Hospital staff push a 130 kg cart by one bar across its rear. Your part is the bar; its two end holders exist. Each has a round socket, 26.4 mm bore and 18.5 mm deep, into which the bar is glued. The holders are pushed onto the bar's ends first, and then screwed to the cart with it. The socket mouths are 256 mm apart, on a level line. From each mouth the socket's axis points toward the middle and 21.2° away from the cart.

The cart's wall lies 34 mm in front of the line through the mouths. A gloved hand must fit between. The push is 200 N, at worst in the middle. The bar is wiped with disinfectant daily and should be easy to spot. 60 a year.

One bent tube gives the hand a smooth bar with no joints. Aluminium 6063 bends well and stays light; blue paint makes it stand out and protects it.

The tube is 26 mm across, which leaves 0.2 mm all round in the sockets for glue, and has a 2 mm wall. Between the mouths it follows a single arc of 353 mm radius, which leaves both sockets in line with their axes, so nothing is forced when it is glued. Each end runs on straight for 18 mm into its socket. At nearly 14 diameters, the bend needs no filling.

The arc bows 24 mm away from the cart. With the wall 34 mm ahead and half the tube taken off, about 45 mm remain in the middle for the glove. Taken as a beam on two supports, 200 N in the middle make 200 × 256 / 4 = 12.8 Nm, or 15 MPa.

The model, in FreeCAD:

```python
"""Grip, drawn where it stands on the cart: z = 0 is the floor, and +x points from the bar toward the cart. The socket mouths lie at x = -662, y = -128 and 128, z = 812."""

import math
import FreeCAD as App
import Part
from FreeCAD import Vector

GRIP_D, GRIP_WALL, GRIP_HALF, GRIP_X, GRIP_BOW, GRIP_Z, GRIP_SOCKET = 26, 2, 128, -662, 24, 812, 18
GRIP_R = (GRIP_HALF ** 2 + GRIP_BOW ** 2) / (2 * GRIP_BOW)
GRIP_ANGLE = math.degrees(math.asin(GRIP_HALF / GRIP_R))

d = GRIP_D
wall = GRIP_WALL

mouth = Vector(GRIP_X, -GRIP_HALF, GRIP_Z)
centre = Vector(GRIP_X - GRIP_BOW + GRIP_R, 0, GRIP_Z)
along = App.Rotation(Vector(0, 0, 1), GRIP_ANGLE).multVec(Vector(0, 1, 0))

circles = [Part.Wire(Part.makeCircle(r, mouth, along)) for r in (d / 2, d / 2 - wall)]
ring = Part.Face(circles, "Part::FaceMakerBullseye")

bow = ring.revolve(centre, Vector(0, 0, -1), 2 * GRIP_ANGLE)
end = ring.extrude(along * -GRIP_SOCKET)
other_end = end.mirror(Vector(0, 0, 0), Vector(0, 1, 0))

result = bow.multiFuse([end, other_end]).removeSplitter()
Part.show(result)
```
